We need 100 a year of the plate that closes the right side of a robot's rear half and carries one wheel drive, a belt roller and part of the cover; all positions are (forward, up) from the wheel axle. A bearing housing with a 28 mm spigot sits on the axle against the inner face, held by M4 screws at ±26, 8 and ±12, 25, and brings 37 N of wheel load 62 mm outboard plus 26 N of side scrub at the ground, 85 below; the roller's M5 axle stands at 96.8, -6 and must shift to tension its belt. M3 screws join floor pan and bulkhead at 66, -6; 38, -6; -23.8, 37; -23.8, 51; 124, -2 and 100, 27, the cover's M3 screw enters from outside at 72, 83, and the front half's plate, in the same plane, turns nose-down by 20° about 136, -12.5.

Everything this plate meets is flat against it, so it is a laser-cut blank of 2 mm 5052 without a bend, powder coated against mud.

The wheel's load and scrub add up to about 37 x 0.062 + 26 x 0.085 = 4.5 N m. The housing tips about its lower edge, 40 mm below the upper screws, so these two share about 110 N. A 28.2 mm hole pilots the spigot, and the four screws only clamp.

The roller's hole is a slot 8 long and 5.2 high, which gives its axle about 3 mm for tensioning. The cover's screw finds a clinch nut in a 4.2 mm hole. The pan's and bulkhead's holes are plain, 3.4 mm. Powder puts 0.06 to 0.1 mm on each wall, which can use up the 0.2 mm of play round the spigot and the roller's axle, so the 28.2 mm hole, the slot and the clinch nut's hole are masked before coating.

The front edge is an S that runs forward as it rises. When the nose drops, the other plate moves forward and down, away from this edge, so a 0.6 mm gap between the two is enough.

CAD program (FreeCAD, mm):

```python
"""Right rear side plate, drawn flat: x forward, y up (the robot's z), z = 0 on the inner face.

The origin is on the floor midway between the robot's axles, so the wheel axle is at (-136, 85)."""

import FreeCAD as App
import Part
from FreeCAD import Vector
from math import radians, sqrt, tan

PLATE = 2
CLEAR_M3 = 3.4
CLEAR_M4 = 4.5
CLINCH_HOLE = 4.2
AXLE_X = 136
AXLE_Z = 85
BELLY_Z, BELLY_SLOPE = 72, 3
CHIN_X, WALL_X = 146, 170  # the floor turns up at 45 degrees into the end wall
REAR_WALL_TOP = 176
SEAM_GAP, SEAM_KNEE_Z, SEAM_R1, SEAM_R2 = 0.6, 97, 13, 9.5
HINGE_SCREW, BRACE_SCREW = (12, 83), (36, 112)
FLOOR_SCREWS = [(70, 79), (98, 79)]
REAR_WALL_SCREWS = [(159.8, 122), (159.8, 136)]
HOOD_SCREW = (-64, 168)
SPIGOT_D = 28
HOUSING_SCREWS = [(26, 8), (12, 25), (-12, 25), (-26, 8)]
ROLLER_X = 39.2
ROLLER_Z = 79


def belly(x):
    return BELLY_Z - abs(x) * tan(radians(BELLY_SLOPE))


CHIN_TOP = belly(CHIN_X) + WALL_X - CHIN_X


def seam(shift):
    """The S-shaped parting of the side plates, from the belly upward, moved forward by shift."""
    r1, r2 = SEAM_R1 - shift, SEAM_R2 + shift
    top = SEAM_KNEE_Z + SEAM_R1 + SEAM_R2
    knee = Vector(shift, SEAM_KNEE_Z, 0)
    waist = Vector(SEAM_R1, SEAM_KNEE_Z + r1, 0)
    mid1 = Vector(SEAM_R1 - r1 / sqrt(2), SEAM_KNEE_Z + r1 / sqrt(2), 0)
    mid2 = Vector(SEAM_R1 + r2 / sqrt(2), top - r2 / sqrt(2), 0)
    return [
        Part.LineSegment(Vector(shift, belly(shift), 0), knee).toShape(),
        Part.Arc(knee, mid1, waist).toShape(),
        Part.Arc(waist, mid2, Vector(SEAM_R1 + r2, top, 0)).toShape(),
    ]


def hole(x, y, diameter):
    return Part.makeCylinder(diameter / 2, PLATE + 2, Vector(x, y, -1))


def slot(x, y, length, width):
    r = width / 2
    a = length / 2 - r
    p1, p2 = Vector(x - a, y - r, -1), Vector(x + a, y - r, -1)
    p3, p4 = Vector(x + a, y + r, -1), Vector(x - a, y + r, -1)
    wire = Part.Wire([
        Part.LineSegment(p1, p2).toShape(),
        Part.Arc(p2, Vector(x + a + r, y, -1), p3).toShape(),
        Part.LineSegment(p3, p4).toShape(),
        Part.Arc(p4, Vector(x - a - r, y, -1), p1).toShape(),
    ])
    return Part.Face(wire).extrude(Vector(0, 0, PLATE + 2))


def side_plate(end, outline, clearance, clinch):
    """A side plate, flat, in x and z of the robot, with the holes of its wheel drive."""
    shift = end * SEAM_GAP / 2
    points = [
        (SEAM_R1 + SEAM_R2 + shift, SEAM_KNEE_Z + SEAM_R1 + SEAM_R2),
        *outline,
        (end * CHIN_X, belly(CHIN_X)),
        (shift, belly(shift)),
    ]
    border = Part.makePolygon([Vector(x, y, 0) for x, y in points])
    plate = Part.Face(Part.Wire(seam(shift) + border.Edges)).extrude(Vector(0, 0, PLATE))

    corner = Vector(shift, belly(shift), PLATE / 2)
    plate = plate.makeFillet(4, [e for e in plate.Edges if e.CenterOfMass.distanceToPoint(corner) < 0.01])

    holes = [hole(end * AXLE_X, AXLE_Z, SPIGOT_D + 0.2)]
    holes += [hole(end * AXLE_X + x, AXLE_Z + y, CLEAR_M4) for x, y in HOUSING_SCREWS]
    holes.append(slot(end * ROLLER_X, ROLLER_Z, 8, 5.2))  # sets the belt's tension
    holes += [hole(x, y, CLEAR_M3) for x, y in clearance]
    holes += [hole(x, y, CLINCH_HOLE) for x, y in clinch]
    return plate.cut(Part.makeCompound(holes))


def rear_side_plate():
    outline = [(SEAM_R1 + SEAM_R2 - SEAM_GAP / 2, REAR_WALL_TOP), (-WALL_X, REAR_WALL_TOP), (-WALL_X, CHIN_TOP)]
    return side_plate(-1, outline, [(-x, z) for x, z in (HINGE_SCREW, BRACE_SCREW, *FLOOR_SCREWS, *REAR_WALL_SCREWS)], [HOOD_SCREW])


result = rear_side_plate()
Part.show(result)
```
